- One of two folding blades of a drone propeller that turns clockwise, seen from above.
- Datum: the blade's pivot, which stands 30 mm from the rotor's axis and parallel to it.
- It swings on a ø7.85 sleeve between two ø18 washers, 6.2 mm apart.
- The next rotor's axis is 775 mm away, so the tip must stay within 387 mm of its own axis.
- Lift: about 13 N per blade in hover at 2,300 rpm, for days on end. Design load 30 N; top speed 3,200 rpm.
- Both blades of a propeller must match in weight.
- Rain, sun and dust.
- 480 a year.

A twisted blade needed 480 times a year, each like the last, is worth a mould. I use PA6 with 30% glass, gated at the root.

The tip lies 330 mm from the pivot, 360 mm from the axis. The chord grows to 67 mm and narrows to 34 mm near the tip. The angle falls from 21° to 7°, since the outer sections move faster; that is close to 11 inches of pitch.

Top speed and lift together set the root. A 55 g blade centred 160 mm from the axis pulls 0.055 x 0.16 x 335² = 1.0 kN. The eye is 22 mm across with an 8 mm hole, so 14 x 6.2 mm carries it at 11 MPa.

Lift bends the neck just outside the washers, where the section is about 22 mm wide and 5.6 mm thick (I about 160 mm⁴, section modulus about 54 mm³). A stiff blade would put 30 N x 210 mm = 6.3 N m there, or 117 MPa, which is too much. This one is limber, and the pull holds it down, so the lever shrinks to about √(EI/pull) = √(9,500 x 160 / 1,000) = 39 mm. That leaves 1.2 N m, or 22 MPa. With the pull's 11 MPa the neck sees about 33 MPa, a third of the roughly 100 MPa at which damp PA6 with 30% glass breaks.

The eye fills the gap between the washers, while the root beside it is 5.6 mm thick and stays clear of them. Thickness falls to 2 mm toward the tip, and the edges are 0.9 mm.

The model, in build123d:

```python
"""Blade CW."""

import functools
import math
from build123d import *

PIVOT_D = 8
BLADE_ROOT = 6.2
BLADE_EYE_R = 11
BLADE_EDGE = 0.9
BLADE = [(5.5, 9, 0, 18, 0, 5.6), (14, 10.5, 0.1, 24, 3, 5.6), (24, 13, 1.8, 33, 11, 5.3), (44, 16, 5, 51, 21, 4.5), (74, 19, 7, 67, 20, 3.9),
         (115, 19, 7.5, 64, 16, 3.6), (170, 17, 8, 55, 12, 3.1), (230, 14, 8.5, 45, 9.5, 2.6), (275, 11, 9, 38, 8, 2.2), (298, 9, 9, 34, 7, 2),
         (311, 6, 8, 29, 7, 2), (321, -1, 2.5, 19, 6, 2), (330, -11, -5, 7, 5, 1.6)]


def sin(degrees):
    return math.sin(math.radians(degrees))


def cos(degrees):
    return math.cos(math.radians(degrees))


def turned(outside, inside=()):
    """A profile revolved about Z; without an inside it is solid."""
    back = list(reversed(inside)) or [(0, z) for r, z in (outside[-1], outside[0]) if r]
    with BuildPart() as piece:
        with BuildSketch(Plane.XZ):
            Polygon(*outside, *back, align=None)
        revolve(axis=Axis.Z)
    return piece.part


def blade_stations(count=36):
    """The blade's sections at even steps, on curves through the listed ones that never overshoot them."""
    rates = [[(v - u) / (b[0] - a[0]) for u, v in zip(a, b)] for a, b in zip(BLADE, BLADE[1:])]
    slopes = [rates[0], *([2 * p * q / (p + q) if p * q > 0 else 0 for p, q in zip(a, b)] for a, b in zip(rates, rates[1:])), rates[-1]]
    for step in range(count + 1):
        x = BLADE[0][0] + (BLADE[-1][0] - BLADE[0][0]) * step / count
        k = sum(row[0] < x for row in BLADE[1:-1])
        span = BLADE[k + 1][0] - BLADE[k][0]
        t = (x - BLADE[k][0]) / span
        yield [(1 - t) ** 2 * ((1 + 2 * t) * a + t * span * p) + t * t * ((3 - 2 * t) * b + (t - 1) * span * q) for a, b, p, q in zip(BLADE[k], BLADE[k + 1], slopes[k], slopes[k + 1])]


def chord_point(row, along, over=0):
    """A point of a blade section: a fraction along the chord, and a height over it."""
    _, y, z, chord, pitch, _ = row
    return Vector(y - along * chord * cos(pitch), z - along * chord * sin(pitch) + over)


@functools.cache
def make_blade_ccw():
    form = [(0, 0), (0.04, 0.45), (0.14, 0.83), (0.33, 1), (0.65, 0.7), (1, 0)]  # thickness along the chord
    with BuildPart() as blade:
        for row in blade_stations():
            swell, camber = row[5] - BLADE_EDGE, 0.5 + 0.4 * math.tanh(row[0] / 50)
            back = [chord_point(row, along, BLADE_EDGE / 2 + camber * swell * t) for along, t in form]
            face = [chord_point(row, along, -BLADE_EDGE / 2 - (1 - camber) * swell * t) for along, t in form]
            with BuildSketch(Plane.YZ.offset(row[0])):
                with BuildLine():
                    add([Edge.make_spline(side, parameters=[math.sqrt(along + 0.02) for along, t in form]) for side in (back, face)])
                    Line(back[0], face[0])
                    Line(back[-1], face[-1])
                make_face()
        loft()
        add(turned([(BLADE_EYE_R - 0.1, -BLADE_ROOT / 2), (BLADE_EYE_R, 0), (BLADE_EYE_R - 0.1, BLADE_ROOT / 2)]))
        Hole(PIVOT_D / 2)
    return blade.part


@functools.cache
def make_blade_cw():
    with BuildPart() as blade:
        add(make_blade_ccw())
        mirror(about=Plane.XZ, mode=Mode.REPLACE)
    return blade.part


result = make_blade_cw()
```
